This part turns at up to 4000 rpm in a robot arm's shoulder drive, linking the motor's rotor to the gear's input and carrying a small slipping clutch for the brake. Heights are from the input face, a disc 32 mm across with six M3 threads, 4.5 mm deep, on a 25.5 mm circle: the rotor, with a 33 mm bore, fills 1.5 to 20.5 mm; the clutch stack, with 14.2 mm bores, two washers keyed 13 mm across flats and a nut M14 x 0.75, starts at 22 mm, and its nut starts at 28.1 mm; a slowly turning 10 mm wire sleeve runs through the middle and needs a 10 x 15 x 4 ball bearing near the input. It passes 0.6 N m, the clutch spring pulls with 75 N, and 1,200 are needed a year.

Everything here is stacked round a 10 mm sleeve, so the thin clutch nose sets the material. It is 14 mm outside and 11 mm inside, with flats 12.8 mm across that leave a wall of 0.9 mm. I turn it from 7075-T6 aluminium for that reason, with the seats cut in one chucking.

A lip with a 32 mm recess, 2.5 mm deep, centres the part on the input disc. Its upper face is the shoulder for the rotor, which is bonded on a 32.95 mm seat. The bearing's 15.05 mm seat opens toward the input.

Six M3 x 20 screws pass through to the gear and hold in 4 mm of thread. Their heads lie in slots 6 mm wide and 6 mm deep, below the clutch's seat, so the clutch can sit flat over them. The nose rises 14 mm, with thread on its last 8.5 mm. The flats turn the keyed washers, so only the friction linings slip.

The model, in CadQuery:

```python
"""Large rotor carrier. Carries the rotor and the brake's clutch on the reducer's input.
The input face, from which the brief gives heights, lies at z = -15; z points to the clutch."""

import cadquery as cq

GAP = 0.5
BOND = 0.05
CARRIER_LIP, CARRIER_FLOOR, ROTOR_OVER = 2.5, 1.5, 2
NOSE_D = 14
NOSE_BORE = 11
NOSE_AF = 12.8
NOSE_H = 14
BEARING_D, BEARING_W, BEARING_SUNK, BEARING_SHOULDER = 15, 4, 0.2, 13.6  # ball bearing 6700, which steadies the sleeve in the carrier
WHEEL_GAP = 1
LINING_T = 1
PRESSURE_T = 1

# the large joint's housing ends this far under the origin
front = 61
# hollow strain wave unit
flange_t, bolt_m = 7, 3
in_z, in_d, in_circle, in_bolts, in_m, in_l, in_grip = 35.5, 32, 25.5, 6, 3, 20, 4
# frameless motor
stack, coil, rotor_bore = 15, 4.5, 33

seat = -front + GAP + bolt_m + flange_t  # the reducer flange's inner face
input_z = seat + in_z
stack_z = input_z + CARRIER_FLOOR + ROTOR_OVER
head_z = input_z + in_l - in_grip  # the rotor screws' seat
wheel_z = stack_z + stack + coil + WHEEL_GAP
nose_z = wheel_z - LINING_T - PRESSURE_T  # the clutch's seat on the carrier


def carrier_outside():
    """The clutch's nose, the rotor's seat and the lip, from the top down."""
    low, shoulder = input_z - CARRIER_LIP, input_z + CARRIER_FLOOR
    lip, rotor, nose = in_d / 2 + 2, (rotor_bore - BOND) / 2, NOSE_D / 2
    return [(nose - 0.5, nose_z + NOSE_H), (nose, nose_z + NOSE_H - 0.5), (nose, nose_z), (rotor, nose_z), (rotor, shoulder), (lip, shoulder), (lip, low)]


def carrier_inside():
    """Recess for the reducer's input, and seat and shoulder of the bearing, from the lip up."""
    seat, shoulder = (BEARING_D + BOND) / 2, input_z + BEARING_SUNK + BEARING_W
    return [(in_d / 2, input_z - CARRIER_LIP), (in_d / 2, input_z), (seat, input_z), (seat, shoulder), (BEARING_SHOULDER / 2, shoulder), (BEARING_SHOULDER / 2, shoulder + GAP)]


head_slot = 2 * in_m  # width of the slots in which the rotor screws' heads lie, under the clutch

outside, inside = carrier_outside(), carrier_inside()
carrier = (
    cq.Workplane("XZ")
    .polyline([*outside, *inside, (NOSE_BORE / 2, inside[-1][1]), (NOSE_BORE / 2, outside[0][1])])
    .close()
    .revolve(360, (0, 0, 0), (0, 1, 0))
)

# Two flats on the nose
flats = (
    cq.Workplane("XY", origin=(0, 0, nose_z))
    .pushPoints([(0, -NOSE_AF), (0, NOSE_AF)])
    .rect(2 * NOSE_AF, NOSE_AF)
    .extrude(NOSE_H)
)

slots = (
    cq.Workplane("XY", origin=(0, 0, head_z))
    .polarArray(in_circle / 2 + 5, 0, 360, in_bolts)
    .slot2D(10 + head_slot, head_slot)
    .extrude(nose_z - head_z)
)

input_bolts = (
    cq.Workplane("XY", origin=(0, 0, input_z))
    .polarArray(in_circle / 2, 0, 360, in_bolts)
    .circle((in_m + 0.2) / 2)
    .extrude(head_z - input_z)
)

result = carrier.cut(flats).cut(slots).cut(input_bolts)
```
